- Central body of a small steering servo: motor and potentiometer below, gears above. 100,000 a year; outdoors, 0 to 40 °C.
- Datum: output axis x = y = 0; z = 0 at the bottom cover's seam; top case's seam at 20.6. Chassis opening 41 x 20.5 mm, centred at y = -10.
- Motor 17 x 18, front face z = 14.8, axis y = -20.15; nose 4.6 x 1.2; M1.6 holes at x = ±5; pinion 4.1 across, top at z = 19.0.
- Potentiometer 11 x 11 x 5 on the output axis, face z = 13.1; pilot 5.0, key 1.5 toward +x, 3 mm shaft upward; its screw for plastics is 2 x 6 with a 6.0 mm washer head.
- Steel gear pins 1.5: y = -11.3, foot z = 15.3, gear rests at 17.8; y = -20.5, foot 20.0, gear rests at 23.0.
- Output gear: bore 5.46, rests at z = 22.1, pushed down with 50 N.
- Gear wheels: first pin 14.7 across, z = 17.2 to 18.8, recessed 6.0 wide up to its rest; second pin 15.7 across, z = 19.1 to 20.8, hollow 7.1 wide up to its rest; output 17.3 across, from z = 21.2, with a hub 9.6 across round the spigot from z = 19.2.
- Tooth forces: 45 N output to first pin, 21 N between pins.
- Case screws 2 mm: x = ±7.6, y = 7.7 and -27.7.
- Grommet opening 7.0 x 2.4, centre z = -0.6, +y end.

Everything is located from this one piece, so it is a single ABS moulding, cored from both ends with a 1.3 mm deck between. One mould half forms both pin seats and the output spigot, which keeps their centres in one piece of steel. The motor's bore is cored from the other half, so its distance to the first pin also takes the mismatch of the halves.

The opening and the 17 mm motor leave 1.0 mm of wall at the lower edge. The second pin is 0.35 mm off the motor's axis, so it cannot reach the deck: a hood, its underside 0.3 mm above the pinion, carries it on a post. The pins press in by 0.025 mm, in seats 2.5 and 3.0 mm deep.

The output gear turns on a hollow 5.4 mm spigot that lets the potentiometer's shaft through and takes the 50 N on its top. A ring and a notch accept the potentiometer one way only; a moulded catch holds one edge, and a boss takes a screw whose head clamps the other. The upper rim carries six locating tongues. The grommet's opening is shared with the cover, 0.6 mm of it here.

The model, in build123d:

```python
"""Middle case."""

import math
from collections import namedtuple
from build123d import *

DRAFT, FREE_DRAFT = 0.5, 3
SLOPE = math.tan(math.radians(DRAFT))
ON_FLOOR = (Align.CENTER, Align.CENTER, Align.MIN)
LEAD_IN = 0.3
WIDTH, LENGTH, CORNER_R = 20.0, 40.4, 0.7
OUTPUT_TO_END = 10.2
MID_Y = OUTPUT_TO_END - LENGTH / 2
COVER_H, MIDDLE_H = 5.7, 20.6
TAPER = MIDDLE_H * SLOPE  # by this much each side draws in toward the lower seam
WALL, SKIRT_T, INSIDE_R = 1.2, 1.0, 0.5
SCREW_GRID = (15.2, 35.4)
SCREW_HOLE_D = 2.2
SCREW_PILOT_D = 1.6
TONGUE_H = 1.0
TONGUE_T = 0.8
SIDE_TONGUE_Y, SIDE_TONGUE_L, END_TONGUE_X, END_TONGUE_L = -14.2, 20.6, 4.2, 1.6  # clear of the wheels
Mesh = namedtuple("Mesh", "module pinion wheel centres shift addendum backlash")
MESH_1 = Mesh(0.3, 11, 48, 8.85, 0.4, 0.95, (0, 0.08))
MESH_2 = Mesh(0.3, 10, 50, 9.2, 0.4, 0.95, (0, 0.05))
MESH_4 = Mesh(0.6, 10, 27, 11.3, 0.35, 0.9, (0.03, 0))
ROOT_CLEARANCE = 0.25
CENTRE_Y = -MESH_4.centres
OUTER_Y, MOTOR_Y = CENTRE_Y - MESH_2.centres, CENTRE_Y - MESH_1.centres
PIN_D = 1.5
PIN_PRESS = 0.025  # the pins are pressed into the middle case, and the top case takes their ends without play
END_FLOAT = 0.2
TIP_CLEARANCE = 0.25
EDGE_R = 0.3
FINE_R = 0.15
DECK_UNDER, DECK_TOP, RIM_T = 14.8, 16.1, 1.8
POST_R = 2.1
PARTITION_T, PARTITION_H = 1.1, 6.0
THRUST_D, THRUST_TOP, CENTRE_PIN_Z = 4.4, 17.8, 15.3
HOOD_D, HOOD_UNDER, HOOD_TOP = 6.5, 19.3, 20.4
PIN_POST_D, PIN_POST_TOP, OUTER_PIN_Z = 4.2, 23.0, 20.0
SPIGOT_D, SPIGOT_L, SPIGOT_FOOT_D, SPIGOT_BORE, SPIGOT_TOP = 5.4, 3.0, 6.2, 3.3, 22.1
DECK_RIB_T, DECK_RIB_H = 0.9, 2.2
POT_SEAT_D, POT_SEAT_H, POT_WALL_L, POT_WALL_H = 8.0, 1.7, 7.0, 4.5
CATCH_W, CATCH_T, CATCH_BARB, CATCH_NOSE, CATCH_RAMP, WINDOW_W = 4.0, 1.1, 0.4, 1.5, 25, 1.3
POT_BOSS_D = 4.0
POT_BOSS_SHORT = 0.15
POCKET_PLAY, SEAT_PLAY, PILOT_PLAY = 0.1, 0.15, 0.04
MOTOR_D = 17.0
MOTOR_NOSE_D = 4.6
MOTOR_SCREW_PITCH = 10.0
MOTOR_SCREW_HOLE_D = 1.8
POT_W = 11.0
POT_H = 5.0
POT_PILOT_D = 5.0
POT_KEY_W = 1.5
POT_SCREW_Y = -(POT_W + POT_BOSS_D) / 2 - POCKET_PLAY
NECK_W = 7.0
NECK_H = 2.4
EXIT_Y, EXIT_Z = OUTPUT_TO_END - TAPER, 5.1
SCREW_SPOTS = [(sx * SCREW_GRID[0] / 2, MID_Y + sy * SCREW_GRID[1] / 2) for sx in (-1, 1) for sy in (-1, 1)]
MOTOR_SCREW_SPOTS = [(side * MOTOR_SCREW_PITCH / 2, MOTOR_Y) for side in (-1, 1)]


def level(z):
    return Plane.XY.offset(z)


def edges_at(part, z):
    return part.edges().filter_by(lambda e: abs(e.bounding_box().min.Z - z) < 1e-3 and abs(e.bounding_box().max.Z - z) < 1e-3)


def disc(z, d, *spots):
    with BuildSketch(level(z)) as sketch:
        with Locations(*(spots or [(0, 0)])):
            Circle(d / 2)
    return sketch.sketch


def plan(z, inset=0.0, corner=CORNER_R):
    """The case's outline, drawn in by inset."""
    with BuildSketch(level(z)) as sketch:
        with Locations((0, MID_Y)):
            RectangleRounded(WIDTH - 2 * inset, LENGTH - 2 * inset, corner)
    return sketch.sketch


def corners(z, radius):
    """The four corners of the case, each reaching radius past its screw."""
    with BuildSketch(level(z)) as sketch:
        with Locations((0, MID_Y)):
            with GridLocations(WIDTH, LENGTH, 2, 2):
                RectangleRounded(WIDTH - SCREW_GRID[0] + 2 * radius, LENGTH - SCREW_GRID[1] + 2 * radius, radius)
    return sketch.sketch


def room(z, inset, post_r):
    """The inside of the case between its four screw posts."""
    with BuildSketch() as sketch:
        add(plan(0, inset))
        add(corners(0, post_r), mode=Mode.SUBTRACT)
        fillet(sketch.vertices().group_by(Axis.X)[0] + sketch.vertices().group_by(Axis.X)[-1]
               + sketch.vertices().group_by(Axis.Y)[0] + sketch.vertices().group_by(Axis.Y)[-1], INSIDE_R)
    return level(z) * sketch.sketch


def pocket(sketch, depth):
    """A drafted hollow with a rounded floor; a negative depth goes down."""
    z = sketch.vertices()[0].Z
    with BuildPart() as part:
        extrude(sketch, amount=abs(depth), dir=(0, 0, 1))
        draft(part.faces().sort_by(Axis.Z)[1:-1], level(z), DRAFT)
        fillet(edges_at(part, z + abs(depth)), EDGE_R)
        if depth < 0:
            mirror(about=level(z), mode=Mode.REPLACE)
    return part.part


def seam_tongues(play):
    """The six straight tongues of the upper seam; with play, their rebates."""
    with BuildSketch() as sketch:
        with Locations((0, SIDE_TONGUE_Y)):
            with GridLocations(WIDTH - 2 * RIM_T + TONGUE_T, 0, 2, 1):
                Rectangle(TONGUE_T + 2 * play, SIDE_TONGUE_L + 2 * play)
        with Locations((0, MID_Y)):
            with GridLocations(2 * END_TONGUE_X, LENGTH - 2 * RIM_T + TONGUE_T, 2, 2):
                Rectangle(END_TONGUE_L + 2 * play, TONGUE_T + 2 * play)
    return sketch.sketch


def lead_in(z, d, way, *spots, size=LEAD_IN):
    """Cones that chamfer the mouths of holes at height z; way is +1 where the hole runs upward from its mouth."""
    with BuildPart() as cones:
        extrude(disc(z, d + 2 * size, *spots), amount=way * size, taper=45)
    return cones.part


def root_radius(mesh, count, shift):
    return mesh.module * (count / 2 + shift - mesh.addendum - ROOT_CLEARANCE)


def wheel_tip_r(mesh):
    return mesh.centres - root_radius(mesh, mesh.pinion, mesh.shift) - mesh.module * ROOT_CLEARANCE


def catch_window():
    """The opening in the deck over the catch, down to its barb."""
    depth = DECK_TOP - DECK_UNDER + POT_SEAT_H + POT_H + POCKET_PLAY
    with BuildPart() as part:
        with BuildSketch(level(DECK_TOP)):
            with Locations((0, (POT_W + 3 * POCKET_PLAY - WINDOW_W) / 2)):
                Rectangle(CATCH_W + 2 * LEAD_IN, WINDOW_W)
        extrude(amount=-depth, taper=DRAFT)
    return part.part


def gear_1_way():
    """The room through which gear 1 drops onto its pin."""
    with BuildPart() as part:
        extrude(disc(DECK_TOP, 2 * (wheel_tip_r(MESH_1) + TIP_CLEARANCE), (0, CENTRE_Y)), amount=PIN_POST_TOP - DECK_TOP, taper=-DRAFT)
    return part.part


def hood():
    """The hood over the motor pinion, with the post of the outer pin; both stand back from gear 1."""
    with BuildPart() as part:
        extrude(disc(DECK_TOP, HOOD_D, (0, OUTER_Y)), amount=HOOD_TOP - DECK_TOP, taper=DRAFT)
        extrude(disc(HOOD_TOP, PIN_POST_D, (0, OUTER_Y)), amount=PIN_POST_TOP - HOOD_TOP, taper=DRAFT)
        fillet(edges_at(part, HOOD_TOP).sort_by(SortBy.LENGTH)[0], INSIDE_R)
        extrude(disc(DECK_TOP, MOTOR_NOSE_D + PILOT_PLAY, (0, MOTOR_Y)), amount=HOOD_UNDER - DECK_TOP, taper=DRAFT, mode=Mode.SUBTRACT)
        add(gear_1_way(), mode=Mode.SUBTRACT)
    return part.part


def grommet_notch(seam_z, way):
    """One half of the opening for the grommet's neck; way is +1 above the lower seam and -1 below it."""
    with BuildPart() as part:
        with BuildSketch(level(seam_z)):
            with Locations((0, EXIT_Y)):
                Rectangle(NECK_W, 4 * WALL)
        extrude(amount=EXIT_Z + way * NECK_H / 2 - COVER_H, taper=DRAFT)
    return part.part


pot_face, nose_bore = DECK_UNDER - POT_SEAT_H, MOTOR_NOSE_D + PILOT_PLAY
motor_bore, pot_back = MOTOR_D + 2 * SEAT_PLAY, pot_face - POT_H
partition_y = MOTOR_Y + (motor_bore + PARTITION_T) / 2 + POCKET_PLAY
with BuildPart() as part:
    extrude(plan(MIDDLE_H), amount=-MIDDLE_H, taper=DRAFT)
    # Pockets of the motor and the potentiometer under the gear deck; the partition backs the centre pin's seat
    add(pocket(room(0, TAPER + SKIRT_T, POST_R), DECK_UNDER), mode=Mode.SUBTRACT)
    add(pocket(disc(0, motor_bore + 2 * DECK_UNDER * SLOPE, (0, MOTOR_Y)), DECK_UNDER), mode=Mode.SUBTRACT)
    with BuildSketch(level(DECK_UNDER)):
        with Locations((0, partition_y)):
            Rectangle(WIDTH - WALL, PARTITION_T)
    extrude(amount=-PARTITION_H, taper=DRAFT)
    # Gear tray with its rib and a relief for gear 2, and the tongues of the seam
    add(pocket(room(MIDDLE_H, RIM_T, POST_R), DECK_TOP - MIDDLE_H), mode=Mode.SUBTRACT)
    add(pocket(disc(MIDDLE_H, 2 * (wheel_tip_r(MESH_2) + TIP_CLEARANCE), (0, OUTER_Y)), DECK_TOP - MIDDLE_H), mode=Mode.SUBTRACT)
    extrude(Pos(0, 0, MIDDLE_H) * seam_tongues(0), amount=TONGUE_H, taper=FREE_DRAFT)
    inset = RIM_T - TONGUE_T + FINE_R
    chamfer(edges_at(part, MIDDLE_H + TONGUE_H).filter_by(lambda e: abs(e.center().X) > WIDTH / 2 - inset or abs(e.center().Y - MID_Y) > LENGTH / 2 - inset), LEAD_IN)
    with BuildSketch(level(DECK_TOP)):
        Rectangle(WIDTH - RIM_T, DECK_RIB_T)
    extrude(amount=DECK_RIB_H, taper=DRAFT)
    # Bore that centres the motor's nose, and the hood over it
    extrude(disc(DECK_UNDER, nose_bore, (0, MOTOR_Y)), amount=DECK_TOP - DECK_UNDER, mode=Mode.SUBTRACT)
    add(lead_in(DECK_UNDER, nose_bore, 1, (0, MOTOR_Y)), mode=Mode.SUBTRACT)
    add(hood())
    # Press seats of the two pins
    extrude(disc(DECK_TOP, THRUST_D, (0, CENTRE_Y)), amount=THRUST_TOP - DECK_TOP, taper=DRAFT)
    fillet(edges_at(part, DECK_TOP).filter_by(lambda e: e.is_closed and abs(e.arc_center.Y - CENTRE_Y) < LEAD_IN), INSIDE_R)
    for y, mouth, floor in ((CENTRE_Y, THRUST_TOP, CENTRE_PIN_Z), (OUTER_Y, PIN_POST_TOP, OUTER_PIN_Z)):
        extrude(disc(mouth, PIN_D - PIN_PRESS, (0, y)), amount=floor - mouth, mode=Mode.SUBTRACT)
        add(lead_in(mouth, PIN_D - PIN_PRESS, -1, (0, y)), mode=Mode.SUBTRACT)
    # Hollow spigot on which the output gear rides
    extrude(disc(DECK_TOP, SPIGOT_FOOT_D), amount=SPIGOT_TOP - SPIGOT_L - END_FLOAT - DECK_TOP, taper=DRAFT)
    extrude(disc(DECK_TOP, SPIGOT_D), amount=SPIGOT_TOP - DECK_TOP)
    chamfer(edges_at(part, SPIGOT_TOP), LEAD_IN)
    extrude(disc(DECK_UNDER, SPIGOT_BORE + 2 * (SPIGOT_TOP - DECK_UNDER) * SLOPE), amount=SPIGOT_TOP - DECK_UNDER, taper=DRAFT, mode=Mode.SUBTRACT)
    # Seat of the potentiometer: a ring centres its pilot, and a notch takes its key one way only
    with BuildSketch(level(DECK_UNDER)):
        Circle(POT_SEAT_D / 2)
        Rectangle(WALL, -POT_SCREW_Y, align=(Align.CENTER, Align.MAX))
    extrude(amount=-POT_SEAT_H, taper=DRAFT)
    with BuildSketch(level(pot_face)):
        Circle((POT_PILOT_D + PILOT_PLAY) / 2)
        Rectangle(POT_W / 2, POT_KEY_W + POCKET_PLAY, align=(Align.MIN, Align.CENTER))
    extrude(amount=POT_SEAT_H, mode=Mode.SUBTRACT)
    add(lead_in(pot_face, POT_PILOT_D + PILOT_PLAY, 1), mode=Mode.SUBTRACT)
    # Two walls guide it in, a catch takes one edge, and a screw in a boss clamps the other against the seat
    with BuildSketch(level(DECK_UNDER)):
        with GridLocations(POT_W + 2 * POCKET_PLAY + CATCH_T, 0, 2, 1):
            Rectangle(CATCH_T, POT_WALL_L)
    extrude(amount=-POT_WALL_H, taper=FREE_DRAFT / 2)
    nose_z = pot_back - POCKET_PLAY - CATCH_NOSE
    with BuildSketch(level(DECK_UNDER)):
        with Locations((0, (POT_W + CATCH_T - CATCH_BARB) / 2)):
            Rectangle(CATCH_W, CATCH_T + CATCH_BARB + 2 * POCKET_PLAY)
    extrude(amount=nose_z - DECK_UNDER, taper=DRAFT)
    with BuildSketch(Plane.YZ):
        with Locations((0, nose_z)):
            Trapezoid(POT_W + 2 * POCKET_PLAY, CATCH_NOSE, 90 - CATCH_RAMP, align=(Align.CENTER, Align.MIN))
    extrude(amount=CATCH_W, both=True, mode=Mode.SUBTRACT)
    add(catch_window(), mode=Mode.SUBTRACT)
    # The screw's head bridges from the potentiometer's back to a heel beyond the boss
    boss_end = pot_back + POT_BOSS_SHORT
    with BuildSketch(level(DECK_UNDER)):
        with Locations((0, POT_SCREW_Y)):
            Circle(POT_BOSS_D / 2)
            Rectangle(2 * WALL, POT_SCREW_Y - partition_y, align=(Align.CENTER, Align.MAX))
    extrude(amount=pot_back - DECK_UNDER, taper=DRAFT)
    extrude(disc(pot_back, POT_BOSS_D, (0, POT_SCREW_Y)), amount=POT_BOSS_SHORT, mode=Mode.SUBTRACT)
    extrude(disc(boss_end, SCREW_PILOT_D, (0, POT_SCREW_Y)), amount=DECK_UNDER - boss_end, taper=DRAFT, mode=Mode.SUBTRACT)
    add(lead_in(boss_end, SCREW_PILOT_D, 1, (0, POT_SCREW_Y)), mode=Mode.SUBTRACT)
    # Screw holes, and the notch of the grommet
    with Locations(*SCREW_SPOTS):
        Cone(SCREW_HOLE_D / 2 + DECK_UNDER * SLOPE, SCREW_HOLE_D / 2, DECK_UNDER, align=ON_FLOOR, mode=Mode.SUBTRACT)
        with Locations((0, 0, DECK_UNDER)):
            Cone(SCREW_HOLE_D / 2, SCREW_HOLE_D / 2 + (MIDDLE_H - DECK_UNDER) * SLOPE, MIDDLE_H - DECK_UNDER, align=ON_FLOOR, mode=Mode.SUBTRACT)
    extrude(disc(DECK_UNDER, MOTOR_SCREW_HOLE_D, *MOTOR_SCREW_SPOTS), amount=DECK_TOP - DECK_UNDER, mode=Mode.SUBTRACT)
    add(grommet_notch(0, 1), mode=Mode.SUBTRACT)

result = part.part
```
